- Turns the shaft of a hand coffee grinder; the user lifts it off before each fill, without tools.
- Datum: the upper edge of the shaft's collar, 11 mm across. From there the collar slopes in at 45° to 10 mm.
- Above the collar stands a flat blade, 10 x 3 mm, up to 10.7 mm.
- A lid lies below: its top is 2.8 mm under the datum, and it is 49.2 mm across. The shaft's bush, 12 mm across, stands out of it up to 0.8 mm under the datum.
- At the outer end a knob, 28 mm across, spins on a steel pin. The pin has a 5.8 mm shoulder that stands on the arm and a 3.5 mm tail to be fixed in it, flush below.
- The knob may reach at most 135 mm from the shaft's axis. Grinding at 2 N m must need no more than 25 N.
- Loads: 4 N m in a jam; 38 N leaning down on the knob.
- Damp kitchens and bags.
- 100,000 a year.

The push limit asks for at least 80 mm of radius, and the reach allows 121 mm. At 106 mm the push is 2 / 0.106 = 19 N.

Leaning down is the hard load, not turning. It puts 38 x 106 = 4.0 N m on the hub, where a slot removes half of the 20 mm width. In 2.5 mm steel that is 4030 / (9.9 x 2.5² / 6) = 391 MPa if all of it crosses there. S355, nickel plated against rust, yields at 355 MPa, so this load must be tested.

The arm is blanked, formed and pierced in a press. In plan it bows by 17 mm and tapers from hub to eye. From the hub it ramps up, then slopes back down to the knob.

The slot, 3.1 x 10.1 mm, drops over the blade. A raised boss with a 45° hollow rests on the collar's slope. With 0.1 mm of play the arm can tip about 2°, the price of a crank that simply lifts off.

At the eye a 3.5 mm hole is countersunk from below, so the pin's tail can be riveted flush.

The part in FreeCAD (millimetres):

```python
"""Crank arm. Its slot drops over the blade, and the hollow of its boss rests on the collar.

Z = 0 is the hub's lower face, 0.2 mm under the datum, the collar's upper edge.
"""

from math import cos, radians, sin, sqrt, tan

import FreeCAD as App
import Part
from FreeCAD import Vector

BLADE_W = 10
BLADE_T = 3
BLADE_TURN = 45
ARM_T, CRANK_R, ARM_HUB_D, ARM_EYE_D = 2.5, 106, 20, 12
ARM_SWEEP, ARM_WIDTHS = 36, (19, 12.5, 9.5)  # the bow in plan
RAMP_FROM, RAMP, SLOPE_TO, SLOPE, EYE_DROP, BEND_R = 10.5, 25, 99, 7.5, 1.6, 6
BOSS_R, BOSS_H, BOSS_HOLLOW = 6.7, 1.7, 5.7
SLOT_W, SLOT_L, SLOT_R = BLADE_T + 0.1, BLADE_W + 0.1, 0.3
TAIL_R, RIVET_R = 1.75, 2.5


def profile(depth, *corners):
    """An upright profile through corners (x, z) or (x, z, fillet radius), extruded by depth to both sides."""
    points = [Vector(c[0], depth, c[1]) for c in corners]
    block = Part.Face(Part.makePolygon(points + points[:1])).extrude(Vector(0, -2 * depth, 0))
    for x, z, radius in (c for c in corners if len(c) == 3):
        corner = min(block.Edges, key=lambda e: (e.CenterOfMass - Vector(x, 0, z)).Length)
        block = block.makeFillet(radius, [corner])
    return block


def fillet_points(center, end_r, edge, side, turn, radius):
    """Three points of the fillet from a round end to an edge of the bow.

    side is 1 for the outer edge and -1 for the inner one, turn is 1 at the hub and -1 at the eye.
    """
    to_end, to_edge = end_r + radius, edge.Radius + side * radius
    axis = edge.Center - center
    distance = axis.Length
    axis.normalize()
    along = (distance**2 + to_end**2 - to_edge**2) / (2 * distance)
    across = turn * sqrt(to_end**2 - along**2)
    middle = center + axis * along + Vector(-axis.y, axis.x, 0) * across
    on_end = center + (middle - center) * (end_r / to_end)
    on_edge = edge.Center + (middle - edge.Center) * (edge.Radius / to_edge)
    inward = (on_end + on_edge) * 0.5 - middle
    inward.normalize()
    return on_end, middle + inward * radius, on_edge


def arm_outline():
    """The arm from above: a bow that tapers from the hub to the eye."""
    sweep = radians(ARM_SWEEP)
    bow = CRANK_R / 2 / sin(sweep)

    def point(radius, turn):
        return Vector(bow * sin(sweep) - radius * sin(turn), radius * cos(turn) - bow * cos(sweep), 0)

    outer, inner = [
        [point(bow + side * w / 2, (1 - i) * sweep) for i, w in enumerate(ARM_WIDTHS)]
        for side in (1, -1)
    ]
    hub, eye = Vector(0, 0, 0), Vector(CRANK_R, 0, 0)
    hub_outer, hub_inner = [
        fillet_points(hub, ARM_HUB_D / 2, Part.Circle(*edge), side, 1, 15)
        for edge, side in ((outer, 1), (inner, -1))
    ]
    eye_outer, eye_inner = [
        fillet_points(eye, ARM_EYE_D / 2, Part.Circle(*edge), side, -1, 2)
        for edge, side in ((outer, 1), (inner, -1))
    ]
    arcs = [
        (hub_inner[0], Vector(-ARM_HUB_D / 2, 0, 0), hub_outer[0]),
        hub_outer,
        (hub_outer[2], outer[1], eye_outer[2]),
        eye_outer,
        (eye_outer[0], Vector(CRANK_R + ARM_EYE_D / 2, 0, 0), eye_inner[0]),
        eye_inner,
        (eye_inner[2], inner[1], hub_inner[2]),
        hub_inner,
    ]
    return Part.Face(Part.Wire([Part.Arc(*arc).toShape() for arc in arcs]))


def arm_form(up, boss):
    """All that lies under the arm's lower face (up = 0) or upper face (up = ARM_T): hub with its boss, ramp, slope and eye."""
    far, floor, hollow = 1.5 * CRANK_R, -ARM_HUB_D, BEND_R + ARM_T - up
    foot, heel, eye = RAMP_FROM - up * tan(radians(RAMP / 2)), SLOPE_TO + up * tan(radians(SLOPE / 2)), up - EYE_DROP
    ramp = profile(far, (-far, floor), (far, floor), (far, up + (far - foot) * tan(radians(RAMP))), (foot, up, hollow), (-far, up))
    slope = profile(30, (floor, floor), (CRANK_R - floor, floor), (CRANK_R - floor, eye), (heel, eye, hollow), (floor, eye + (heel - floor) * tan(radians(SLOPE))))
    hub = Part.makeCone(boss, boss - BOSS_H, BOSS_H, Vector(0, 0, up))
    hub = hub.makeFillet(1, [max(hub.Edges, key=lambda e: e.CenterOfMass.z)])
    form = slope.common(ramp.rotated(Vector(0, 0, 0), Vector(0, 0, 1), ARM_SWEEP))
    ridge = max(form.Edges, key=lambda e: e.CenterOfMass.z)
    return form.makeFillet(BEND_R + up, [ridge]).fuse(hub)


slot = Part.makeBox(SLOT_W, SLOT_L, ARM_T + BOSS_H, Vector(-SLOT_W / 2, -SLOT_L / 2, 0))
upright = [e for e in slot.Edges if abs(e.Vertexes[0].Z - e.Vertexes[1].Z) > 1]
slot = slot.makeFillet(SLOT_R, upright).rotated(Vector(0, 0, 0), Vector(0, 0, 1), BLADE_TURN)
eye_underside = Vector(CRANK_R, 0, -EYE_DROP)

arm = (
    arm_outline()
    .translated(Vector(0, 0, 1 - ARM_HUB_D))
    .extrude(Vector(0, 0, 2 * (ARM_HUB_D - 1)))
    .common(arm_form(ARM_T, BOSS_R))
    .cut(arm_form(0, BOSS_HOLLOW))
    .cut(slot)
    .cut(Part.makeCylinder(TAIL_R, ARM_T, eye_underside))
    .cut(Part.makeCone(RIVET_R, 0, RIVET_R, eye_underside))
    .removeSplitter()
)

result = arm
Part.show(result)
```
